- Elbow at the top of a microscope's support arm. It hangs from a vertical pivot and leads the arm off to the side.
- Datum: the point where the two axes cross.
- Above: the pivot's housing, 78 mm across, has its shoulder 49.8 mm up. Its spigot, 71.96 × 18 mm, points down, with four M4 threads 9 mm from its end, 90° apart; seen from above, the first is 21° anticlockwise from the side tube. A brake flange of 71 × 3 mm follows.
- To the side: the next tube, 76 mm across, begins 37.9 mm out, on an axis 68° from straight down. A ring of 59.95 mm outside and 48 mm inside joins the two and enters by 15.8 mm; it is glued and held by two 6 mm cross pins, opposite each other and 8 mm in from the joint; seen from the side tube, the upper one is 22° clockwise from the top.
- An 18 mm cable sleeve, 22 mm outside, enters opposite the side tube. Its cables go on through the ring.
- Load: 25 kg on the vertical axis, and 100 N sideways 430 mm below the datum.
- Wiped down often. 150 a year.

The neck must turn a corner of 68° and stay hollow for the cables. An investment casting in A356 gives this shape in one piece, with only the two ends and the holes left to machine.

Both legs are 78 mm outside and meet in a mitre. The vertical leg is flush with the pivot's housing; the side leg stands 1 mm proud of the next tube all round. The vertical leg is 64 mm inside, so its wall is 7 mm. Its socket is bored to 72 mm and 21.5 mm deep, which takes the spigot and the brake's flange with 0.5 mm to spare.

The thin 3 mm wall round that socket is the weakest section. The side load gives 100 N × 0.47 m = 47 N·m there, or 47,000 / 12,760 = 4 MPa, so strength doesn't decide the walls.

The side leg has a 57 mm bore and a 60 mm seat, 16 mm deep. This narrow shoulder leaves no thin fin where the seat runs out into the vertical leg. The cable hole is 22 mm wide.

CAD program (OpenSCAD, mm):

```openscad
// Neck.

$fn = 96;
eps = 0.01;

DROP = 585;  // the stand's tip pivot to the crossing of axes 4 (this neck's vertical pivot), 5 and 6 (the microscope's two tilts)
TILT_SLOPE = 25;  // axis 5 against the horizontal
TUBE_D = 78;
SPIGOT_D = 72;
SPIGOT_L = 18;
FERRULE_D = 60;
FERRULE_SEAT = 16;
TEE_HALF = 42;
TEE_STUB = 55;
WRIST_L = 74;
TIP_FACE = 50;
// the long tube of the support arm
STRUT_L = 408;
STRUT_SLOPE = 38;
STRUT_SKEW = 5.5;
MAGNET_FLANGE = 3;
RAIL_STACK = 26;
PAD_Y = 195;
CLEAR_M4 = 4.5;
Z = [0, 0, 1];

function unit(v) = v / norm(v);

AXIS_5 = [0, cos(TILT_SLOPE), sin(TILT_SLOPE)];
STRUT_WAY = [-sin(STRUT_SKEW) * cos(STRUT_SLOPE), cos(STRUT_SKEW) * cos(STRUT_SLOPE), -sin(STRUT_SLOPE)];
CROSS_WAY = -unit(cross(STRUT_WAY, AXIS_5));
CUP_AT = AXIS_5 * (PAD_Y + RAIL_STACK + WRIST_L - SPIGOT_L + TEE_HALF);
KNEE_AT = CUP_AT + CROSS_WAY * 2 * TEE_STUB;
ELBOW_AT = KNEE_AT - STRUT_WAY * STRUT_L;
BEND_AT = Z * ((ELBOW_AT * STRUT_WAY) / STRUT_WAY[2]);
NECK_WAY = unit(ELBOW_AT - BEND_AT);
NECK_L = norm(ELBOW_AT - BEND_AT) - TEE_STUB;
NECK_BEND = acos(-NECK_WAY[2]);
NECK_TOP = DROP - TIP_FACE - WRIST_L + SPIGOT_L - BEND_AT[2];

SPIGOT_ROOM = SPIGOT_L + MAGNET_FLANGE + 0.5;
NECK_BORE = FERRULE_D - 3;  // the ferrule's shoulder is narrow, so that it leaves no fin where it runs out in the sleeve

// angles of the screws about the sleeve, and of the pins about the stub
NECK_TURN = atan2(NECK_WAY[1], NECK_WAY[0]);
NECK_SIDE = unit(cross(Z, NECK_WAY));
STRUT_TURN = atan2(STRUT_WAY * NECK_SIDE, STRUT_WAY * cross(NECK_SIDE, NECK_WAY));
PIN_TURN = STRUT_TURN + 90 - acos(AXIS_5 * STRUT_WAY);

module post(d, z0, z1) {
    translate([0, 0, z0]) cylinder(d = d, h = z1 - z0);
}

module on_stub() {
    rotate([0, 180 - NECK_BEND, 0]) children();
}

// A hole drilled towards the z axis, from radius r.
module radial_hole(r, angle, z, d, depth) {
    rotate([0, 0, angle])
        translate([r + eps, 0, z])
            rotate([0, -90, 0])
                cylinder(d = d, h = depth + eps);
}

// The half space above the mitre, or the one below it.
module mitre_side(above) {
    size = 300;
    rotate([0, -NECK_BEND / 2, 0])
        translate([-size / 2, -size / 2, above ? 0 : eps - size])
            cube(size);
}

module neck_body() {
    intersection() {
        post(TUBE_D, -40, NECK_TOP);
        mitre_side(true);
    }
    intersection() {
        on_stub() post(TUBE_D, -40, NECK_L);
        mitre_side(false);
    }
}

module neck() {
    difference() {
        neck_body();
        post(64, -12, NECK_TOP + 1);
        on_stub() post(NECK_BORE, 0, NECK_L + 1);
        post(SPIGOT_D, NECK_TOP - SPIGOT_ROOM, NECK_TOP + 1);
        on_stub() post(FERRULE_D, NECK_L - FERRULE_SEAT, NECK_L + 1);

        // spigot screws
        for (a = [45, 135, 225, 315])
            radial_hole(TUBE_D / 2, a - NECK_TURN, NECK_TOP - SPIGOT_L / 2, CLEAR_M4, 5);

        // ferrule pins
        on_stub()
            for (a = [0, 180])
                radial_hole(TUBE_D / 2, a + PIN_TURN, NECK_L - FERRULE_SEAT / 2, 6, 17);

        // port
        radial_hole(TUBE_D / 2 + 2, 180, 2, 22, 16);
    }
}

neck();
```
